- The pin joins the two halves of a swinging clutch weight and is the pivot for the link between them.
- Datum: middle of the pin's length.
- Link: 8 mm thick, with an 8 mm bore lined bush, centred on the datum. It swings about 78° on the pin at each shift and presses on it with up to 1.5 kN.
- Weight halves: packs of three 4.76 mm steel plates with 6 mm reamed holes. Their inner faces lie 4.25 mm and their outer faces 18.53 mm from the datum, on each side.
- The packs must stay tight, square and at that spacing for good; no servicing.
- The carrier's cheeks stand 21 mm from the datum on each side.
- 3,600 rpm, dust, no grease.
- Three per clutch, 60,000 a year.

The middle must be hard to run in a dry bush, and the ends soft enough to close over the plates. C10C does both: it is cold headed, case hardened in the middle with the ends masked, then ground.

The middle is 7.96 mm across and 8.5 mm long, so the 8 mm link keeps 0.5 mm of side play. It ends in shoulders about 1 mm high, and each pack is pressed up to one, which sets the spacing without loose spacers. The ends are 6.03 mm, a 0.03 mm press in the plates.

Riveted over, the heads are 8.5 mm across and 1.3 mm high, and pass the cheeks with 1.2 mm to spare. Half the link's load, 750 N, acting 2.4 mm from the shoulder bends the 6.03 mm section to about 83 MPa, which soft steel carries.

The model, in CadQuery:

```python
"""Knee pin. The link turns on its middle; a pack of plates is pressed up to each shoulder, and the ends are riveted over."""

import cadquery as cq

PLAY = 0.04  # running fits, taken off the shaft
EDGE = 0.4
PIN_D = 8
PLATE_T, PLATES = 4.76, 3  # three plates each side of the link
KNEE_L, STUD_D, STUD_GRIP, STUD_HEAD_D, STUD_HEAD_H = 8.5, 6, 0.03, 8.5, 1.3  # shouldered knee pin, riveted over both packs
WEIGHT_W = KNEE_L + 2 * PLATES * PLATE_T

knee = (
    cq.Workplane("XY")
    .cylinder(WEIGHT_W + 2 * STUD_HEAD_H, STUD_HEAD_D / 2)
    .edges("%CIRCLE")
    .chamfer(EDGE)
    .cut(cq.Workplane("XY").cylinder(WEIGHT_W, STUD_HEAD_D))
    .union(cq.Workplane("XY").cylinder(WEIGHT_W, (STUD_D + STUD_GRIP) / 2))
    .union(cq.Workplane("XY").cylinder(KNEE_L, (PIN_D - PLAY) / 2))
)

result = knee
```
